Needed: the floor in the nose of a small electric aircraft that carries the battery, and from which the camera unit hangs. 60 a year; it sits in the lower shell.

From the nose (x aft, y right):

- Battery 72 x 34 x 42 mm, front at x = 22, on the centre line. It presses down with 34 N in a 15 g landing. A 20 mm strap crosses at x = 70.
- A trough round the battery has two pegs, 8 x 1.2 mm, at x = 40–48, y = ±20.1.
- Shell's inside half width at this level: about 39 mm at x = 58, 52 mm at x = 120.
- Bulkhead at x = 136–138, with shoulders to rest on, from y = ±38 to ±49.
- The camera unit spans y = -36 to 26. It is lowered through the tray, then slides 24 mm forward, hooks on an edge at x = 103, and must centre itself there. Its two screws stand at x = 100, y = ±23.2.
- Radios stick on the free surface.

Everything here sits on one level, so the tray is a flat plate: 1.5 mm birch plywood, laser-cut, with its sides following the shell so that they can be glued all along.

Across the shell it spans 77 mm. With 34 N spread over the battery's width, the moment is 0.51 N m on a 72 mm strip, or 19 MPa. Beside the battery, where the strap's slot leaves 50 mm of width, 17 N x 22 mm gives 20 MPa. Both are about half of what the plywood takes along the grain of its faces. That grain must therefore run across the aircraft, and the cutting drawing must say so: the other way, 1.5 mm plywood of three plies takes only about 10 MPa, and the tray would break in such a landing.

Behind x = 103 the plate opens into a bay from y = -38 to 27.5, through which the camera unit passes with over 1 mm to spare a side. Two arms remain beside it and rest on the bulkhead's shoulders. The bay is off centre because the unit is. A V-notch, 3.5 mm deep, in its front edge centres the unit as it slides forward.

The strap's slots are 22 x 2 mm and lie close against the battery's sides. The pegs' slots have 0.2 mm play in length. The camera's screws pass through 2.5 mm holes.

The model, in OpenSCAD:

```openscad
// Battery tray. Carries battery, controller and radios. The camera goes down through the bay between its arms, and hooks on that bay's front edge.

$fn = 96;
eps = 0.01;

SHELL = 0.5;
SEAM = 0.08;  // half the bond line between two skins
GLUE = 0.12;  // bond line under a skin
PLY = 1.5;  // birch plywood
BULKHEAD = 2;
SLOT_PLAY = 0.2;
TAPPING_HOLE = 2.5;
TAIL = 784;
// x, half width, height and depth of the fuselage
POD = [[0, 0, 0, 0], [6, 14, 17, 22], [25, 28, 36, 46], [50, 39, 54, 66], [80, 48, 70, 82], [120, 55, 83, 93], [170, 59, 89, 98], [230, 58, 83, 97],
       [300, 53, 70, 88], [390, 43, 54, 66], [480, 34, 42, 44], [570, 27, 34, 29], [660, 23, 27, 23], [TAIL, 19, 19, 19], [810, 18.2, 17.4, 18.2]];
LEAN = sin(3);  // each half stops this short of a half ellipse, for draft
FRONT_X = 136;
BATTERY_TRAY_X = 12;
BATTERY_Z = -21;
BATTERY_TONGUE = 92;
BATTERY_EDGE = 103;
CAMERA_BAY = [-38, 27.5];
KEY = 3.5;
HANGER_AT = [100, 23.2];
BATTERY_X = 22;
BATTERY = [72, 34, 42];
STRAP_X = 70;
STRAP = [20, 1];
// the battery's stop; x counts from the pack's front
TROUGH_WIDE = 39;
TROUGH_WALL = 1.2;
TROUGH_TAB = [18, 26];
UNDER_BATTERY = BATTERY_Z - PLY;

POD_CURVE = [for (row = POD) [sqrt(row[0]), row[1], row[2], row[3]]];
SPLINE_STEPS = 12;  // facets between two points of a spline

// Cubic from a to b over a length h, with these slopes at its ends; t runs from 0 to 1.
function cubic(a, b, slope_a, slope_b, h, t) =
    (1 + 2 * t) * pow(1 - t, 2) * a + t * pow(1 - t, 2) * h * slope_a
    + t * t * (3 - 2 * t) * b + t * t * (t - 1) * h * slope_b;

function rate(table, i, c) = (table[i + 1][c] - table[i][c]) / (table[i + 1][0] - table[i][0]);

function slope(table, i, c) =
    i == 0 ? rate(table, 0, c) :
    i == len(table) - 1 ? rate(table, i - 1, c) :
    let (before = table[i][0] - table[i - 1][0], after = table[i + 1][0] - table[i][0])
    (rate(table, i - 1, c) * after + rate(table, i, c) * before) / (before + after);

// Column c at x, on smooth curves through the rows of the table.
function eased(table, x, c) =
    let (k = max([for (i = [0 : len(table) - 2]) if (i == 0 || table[i][0] <= x) i]),
         h = table[k + 1][0] - table[k][0])
    cubic(table[k][c], table[k + 1][c], slope(table, k, c), slope(table, k + 1, c), h, (x - table[k][0]) / h);

function between(pair, share) = pair[0] + (pair[1] - pair[0]) * share;

function size(on, c) = eased(POD_CURVE, sqrt(on), c);

// Half width (c = 1), height (2) or depth (3) of the fuselage at x, so far under its skin.
function pod_at(x, c, inset) = under_skin(x, c, inset, max(x - inset, 0.02), 0, 6);

function under_skin(x, c, inset, on, lean, rounds) =
    rounds == 0 ? size(on, c) - inset * cos(lean) :
    let (next = atan((size(on + 0.01, c) - size(on, c)) / 0.01))
    under_skin(x, c, inset, max(x - inset * sin(next), 0.02), next, rounds - 1);

// Its half width at that height.
function pod_side(x, z, inset) =
    let (rise = LEAN + (1 - LEAN) * abs(z) / pod_at(x, z > 0 ? 2 : 3, inset))
    pod_at(x, 1, inset) * sqrt(max(1 - rise * rise, 0) / (1 - LEAN * LEAN));

// Length along the chords up to point i.
function along(p, i) = i == 0 ? 0 : along(p, i - 1) + norm(p[i] - p[i - 1]);

function divided(p, u, i, j) =
    i == j ? p[i] : (divided(p, u, i + 1, j) - divided(p, u, i, j - 1)) / (u[j] - u[i]);

// Tangent at end i, of the cubic through the four points there.
function end_tangent(p, u, i, way) =
    let (q = [for (k = [0 : 3]) p[i + way * k]], v = [for (k = [0 : 3]) u[i + way * k]])
    divided(q, v, 0, 1) + divided(q, v, 0, 2) * (v[0] - v[1])
    + divided(q, v, 0, 3) * (v[0] - v[1]) * (v[0] - v[2]);

// Tangents that make the curvature continuous, by repeated sweeps.
function tangents(p, u, m, sweeps = 40) =
    sweeps == 0 ? m :
    tangents(p, u, [
        for (i = [0 : len(p) - 1])
            i == 0 || i == len(p) - 1 ? m[i] :
            let (before = u[i] - u[i - 1], after = u[i + 1] - u[i])
            (3 * (after * (p[i] - p[i - 1]) / before + before * (p[i + 1] - p[i]) / after)
             - after * m[i - 1] - before * m[i + 1]) / (2 * (before + after))
    ], sweeps - 1);

// A smooth curve through these points.
function spline(p) =
    let (last = len(p) - 1,
         u = [for (i = [0 : last]) along(p, i)],
         m = tangents(p, u, [
             for (i = [0 : last])
                 i == 0 ? end_tangent(p, u, 0, 1) :
                 i == last ? end_tangent(p, u, last, -1) : [0, 0]
         ]))
    [
        for (i = [0 : last - 1], k = [0 : SPLINE_STEPS - 1])
            cubic(p[i], p[i + 1], m[i], m[i + 1], u[i + 1] - u[i], k / SPLINE_STEPS),
        p[last]
    ];

// The fuselage's plan at that height, for a plate that is bonded in it.
module deck_outline(start, end, z, inset = SHELL + GLUE + SEAM) {
    xs = [for (k = [0 : 10]) pow(between([sqrt(start), sqrt(end)], k / 10), 2)];
    side = spline([for (x = xs) [x, pod_side(x, z, inset)]]);
    polygon([
        for (p = side) [p[0], -p[1]],
        for (i = [len(side) - 1 : -1 : 0]) side[i]
    ]);
}

module oblong(x0, x1, y0, y1, radius = 0) {
    translate([x0 + radius, y0 + radius])
        offset(r = radius)
            square([x1 - x0 - 2 * radius, y1 - y0 - 2 * radius]);
}

// A wedge that points forward from the edge of the camera's bay.
module bracket_key(edge) {
    polygon([[edge - KEY, 0], [edge + 1, -KEY - 1], [edge + 1, KEY + 1]]);
}

strap_y = BATTERY[1] / 2 + STRAP[1] / 2;
tab_y = (TROUGH_WIDE + TROUGH_WALL) / 2;

module tray() {
    linear_extrude(height = PLY)
        difference() {
            union() {
                deck_outline(BATTERY_TRAY_X, FRONT_X - SEAM, UNDER_BATTERY);
                oblong(FRONT_X - 5, FRONT_X + BULKHEAD, -BATTERY_TONGUE / 2, BATTERY_TONGUE / 2);
            }
            oblong(BATTERY_EDGE, FRONT_X + 10, CAMERA_BAY[0], CAMERA_BAY[1], 1);
            bracket_key(BATTERY_EDGE);
            for (way = [-1, 1]) {
                translate([STRAP_X, way * strap_y])
                    oblong(-STRAP[0] / 2 - 1, STRAP[0] / 2 + 1, -1, 1, 0.8);
                translate([BATTERY_X + (TROUGH_TAB[0] + TROUGH_TAB[1]) / 2, way * tab_y])
                    square([TROUGH_TAB[1] - TROUGH_TAB[0] + SLOT_PLAY, PLY], center = true);
                translate([HANGER_AT[0], way * HANGER_AT[1]])
                    circle(r = TAPPING_HOLE / 2);
            }
        }
}

tray();
```
